Under the top of a grapple's frame, this part leads the pull of the slewing ring's screws into the frame's side. The top is 15 mm plate that bends into the side with an inside radius of 43; the side's inner face is 303 mm from the centreline, and two end plates stand 490 apart. M16 screw heads, 24 across and 16 high, sit under the top at 36 along/228 out, 105/206 and 163/163, on both sides of the middle. A ram rises to 54.8 mm below the top plate's underside, and its pipe passes higher, up to 152.5 mm off the centreline. The worst screw pulls 60 kN on a stiff seat. There are two in each frame, 300 a year.

The outermost screws stand 75 mm from the side, too far for 15 mm plate to carry 60 kN in bending. A bar 45 mm thick has nine times the top's section modulus for the same width and leaves 9.8 mm to the ram.

It fills the 490 mm between the end plates and reaches from 160 to 303 mm off the centreline, so it can be welded to top, side and ends. S355 matches the frame and welds without trouble, provided that a bar this thick is first warmed to about 100 °C against cold cracks.

Four wells of 30 mm take the screw heads at 36/228 and 105/206. The two at 163/163 stand close to the bar's edge, so they get open notches of 30 mm radius, with room for the seam round them. A 43 mm bevel clears the bend, and a 5 mm vent lets the gas out of the hollow behind it during welding.

Flame cutting suits this thickness; the holes are drilled.

The model, in FreeCAD:

```python
"""Shoulder bar. z = 0 is its underside, 45 mm below the underside of the frame's top; y counts from the centreline."""

import math
import FreeCAD as App
import Part
from FreeCAD import Vector

RING_BOLTS = 20
RACE_PCD = 462
FRAME_T = 15
FRAME_X = 257
FRAME_Y = 318
FRAME_BEND = 43
FRAME_IN = FRAME_Y - FRAME_T
END_T = 12
BRACE_T, BRACE_Y, BRACE_WELL, BRACE_NOTCH = 45, 160, 30, 60  # a bar inside each shoulder leads the ring's load into the side
VENT_D = 5


def polar(radius, angle, centre=(0, 0)):
    return centre[0] + radius * math.cos(math.radians(angle)), centre[1] + radius * math.sin(math.radians(angle))


def circle_of(count, diameter, start=0.0):
    return [polar(diameter / 2, start + 360 * k / count) for k in range(count)]


RACE_HOLES = circle_of(RING_BOLTS, RACE_PCD, 180 / RING_BOLTS)
BEND_Y = FRAME_IN - FRAME_BEND
BRACE_L = 2 * (FRAME_X - END_T)
BRACE_WELLS = [(x, y) for x, y in RACE_HOLES if y > BRACE_Y + BRACE_WELL]
BRACE_NOTCHES = [(x, y) for x, y in RACE_HOLES if abs(y - BRACE_Y) < BRACE_WELL]
BRACE_VENT = (0, BEND_Y + FRAME_BEND / 2)


def brace_outline():
    """The notches leave room for the seam round the two race screws at 163/163."""
    outline = Part.makePlane(BRACE_L, FRAME_IN - BRACE_Y, Vector(-BRACE_L / 2, BRACE_Y, 0))
    for x, y in BRACE_NOTCHES:
        notch = Part.Face(Part.Wire(Part.makeCircle(BRACE_NOTCH / 2, Vector(x, y, 0))))
        outline = outline.cut(notch)
    return outline.Faces[0]


def hole(diameter, x, y):
    return Part.makeCylinder(diameter / 2, BRACE_T + 2, Vector(x, y, -1))


bar = brace_outline().extrude(Vector(0, 0, BRACE_T))
bend_edges = [e for e in bar.Edges
              if abs(e.CenterOfMass.y - FRAME_IN) < 0.01 and abs(e.CenterOfMass.z - BRACE_T) < 0.01]
bar = bar.makeChamfer(FRAME_BEND, bend_edges)  # clears the bend between the frame's top and side
for x, y in BRACE_WELLS:  # for the heads of the race screws
    bar = bar.cut(hole(BRACE_WELL, x, y))
bar = bar.cut(hole(VENT_D, *BRACE_VENT))  # vent for welding

result = bar
Part.show(result)
```
